- A 3 mm steel end board closes a cargo tray. Near its top it must be stiffened against the load leaning on it.
- Datum: the board's middle, on its outer face, at the height of the stiffener's lower face.
- The board hangs on studs at x ±319, 1 mm below the datum. Their wing nuts sweep a radius of 13.5 mm.
- Strap slots 28 mm wide are cut in the board at x 0 and ±167, from 4 to 8 mm above the datum. Larger openings begin 15 mm below it. The board's top edge is 14 mm above the datum; beside the studs, from x ±295 outward, its lower edge is 10 mm below.
- Load: 750 N outward, spread between the studs.
- The stiffener must find its own place on the board, without a jig. Hands reach past it.
- Outdoors, painted with the board; 400 a year.

The bending moment is 750 N x 638 mm / 8 = 60 N m. The bare strip of board has under 40 mm³ of section modulus and would fold. A 3 mm strip set on edge, 18 mm deep, makes a T with it of about 330 mm³, so the stress at the middle is 182 MPa.

The rib is 590 mm long and ends 10 mm short of the turning wing nuts. In the bare board just past its end the moment is down to 8.7 N m, about 240 MPa: still under the yield of 355, and the highest in the joint. Over the last 40 mm the depth tapers to 2 mm, so there is no square corner to catch a hand. As the laser leaves them, the long edges are sharp, and could cut a hand and wear through their paint: all edges that stand clear of the board are therefore broken by 0.3 mm before painting.

Four 20 mm tabs, as deep as the board is thick, locate it for welding. They sit at x ±88 and ±264, clear of the strap slots, which lie less than a millimetre above the tabs' openings. It is laser-cut from the same 3 mm S355 as the board.

CAD program (OpenSCAD, mm):

```openscad
// Upper rib.

$fn = 96;

SIDES = [-1, 1];
BOARD_T = 3;
RIB_W = 18;
RIB_TAPER = 40;
RIB_TAB = 20;
UPPER_RIB_X = 295;
UPPER_TABS = [88, 264];

// A whole outline from the points of its right half.
function mirrored(half) = [
    each half,
    for (i = [len(half) - 1 : -1 : 0]) if (half[i][0] != 0) [-half[i][0], half[i][1]]
];

module strip(half_length, taper, tabs) {
    linear_extrude(BOARD_T) {
        polygon(mirrored([[half_length - taper, -RIB_W], [half_length, -2], [half_length, 0]]));
        for (x = tabs)
            translate([x, 0])
                square([RIB_TAB, 2 * BOARD_T], center = true);
    }
}

strip(UPPER_RIB_X, RIB_TAPER, [for (s = SIDES, x = UPPER_TABS) s * x]);
```
